- Carries a sun sensor on the side of a tracker; the sensor's aim is set here once and must then stay.
- Datum: the elevation axis and the flange face; s toward the sun, x out from the face, mm.
- Flange: M5 threads at s = −38, 20 above and below the axis.
- Sensor: a round foot, Ø56, centred at x = 61, its rear face at s = −53.25, looking sunward. It has three M4 threads on Ø47, one of them nearest the flange.
- A cable gland, 17.3 across, sticks out of the foot's rear centre and tilts with it.
- Adjustment is from behind, with hexagon keys.
- Another instrument of up to 4 kg may take the sensor's place, its centre of mass up to 50 mm sunward of the elevation axis.
- Rain, frost, 300 a year.

An aim that has to last shouldn't rest on rubber or springs. The bracket therefore has three tapped M5 holes for push screws, on which the foot stands, and three 4.5 mm holes for the M4 screws that pull it down. Each pair sits 25° apart on the 47 mm circle, so the pull stays close to its support and hardly bends the foot.

The piece is sawn from 6061 angle with 6.35 mm legs: square as bought, and then only drilled and tapped in a jig. Its front face lies 2.4 mm behind the sensor's foot, which gives room to tilt. A 22 mm hole clears the gland by more than 2 mm all round.

A 4 kg instrument, lying level, twists the plate with 40 N × 109 mm = 4.4 N·m and turns it by about 0.1°; that is the price of a single plate. The flange leg is 31.75 mm long, to reach the two M5 screws.

The part in FreeCAD (millimetres):

```python
"""Sensor bracket. The sensor stands on three push screws and is pulled down on them by three more: tightened to 1 N m, they lock its aim metal to metal.
The origin lies on the flange face at s = -62, level with the elevation axis; x runs out from the face, z toward the sun."""

from math import cos, radians, sin

import FreeCAD as App
import Part
from FreeCAD import Vector

CLEAR = {2: 2.2, 3: 3.4, 4: 4.5, 5: 5.5, 6: 6.6, 8: 9, 10: 11}
FOOT_S = 38
FOOT_PITCH = 40
CRADLE_L = 95.25
CRADLE_H = 68
CRADLE_T = 6.35
TUBE_OUT = 61
REAR_S = -62
REAR_FOOT = 31.75
SENSOR_PCD = 47
PUSH_BESIDE = 25
GLAND_HOLE_D = 22
DOWN = Vector(0, 0, -1)


def polar(r, angle):
    return r * cos(radians(angle)), r * sin(radians(angle))


def circle_of(pcd, count, start=0):
    return [polar(pcd / 2, start + 360 * k / count) for k in range(count)]


def on(z, points):
    """Places on a face at height z that looks up."""
    return [Vector(x, y, z) for x, y in points]


def drill(shape, places, d, depth, direction=DOWN):
    return shape.cut([Part.makeCylinder(d / 2, depth, place, direction) for place in places])


SENSOR_SCREWS, PUSH_SCREWS = (circle_of(SENSOR_PCD, 3, 180 + beside) for beside in (0, PUSH_BESIDE))


def foot_holes(s):
    """Where the foot of a plate whose outer face lies at s takes its screws."""
    return [Vector(CRADLE_T, y * FOOT_PITCH / 2, abs(s) - FOOT_S) for y in (-1, 1)]


def angle_plate(foot, s):
    corner = Vector(0, -CRADLE_H / 2, 0)
    plate = Part.makeBox(CRADLE_L, CRADLE_H, CRADLE_T, corner)
    plate = plate.fuse(Part.makeBox(CRADLE_T, CRADLE_H, foot, corner)).removeSplitter()
    return drill(plate, foot_holes(s), CLEAR[5], CRADLE_T, Vector(-1, 0, 0))


plate = angle_plate(REAR_FOOT, REAR_S)
plate = drill(plate, on(CRADLE_T, [(TUBE_OUT, 0)]), GLAND_HOLE_D, CRADLE_T)
plate = drill(plate, on(CRADLE_T, [(TUBE_OUT + x, y) for x, y in SENSOR_SCREWS]), CLEAR[4], CRADLE_T)
plate = drill(plate, on(CRADLE_T, [(TUBE_OUT + x, y) for x, y in PUSH_SCREWS]), 5, CRADLE_T)

result = plate
Part.show(result)
```
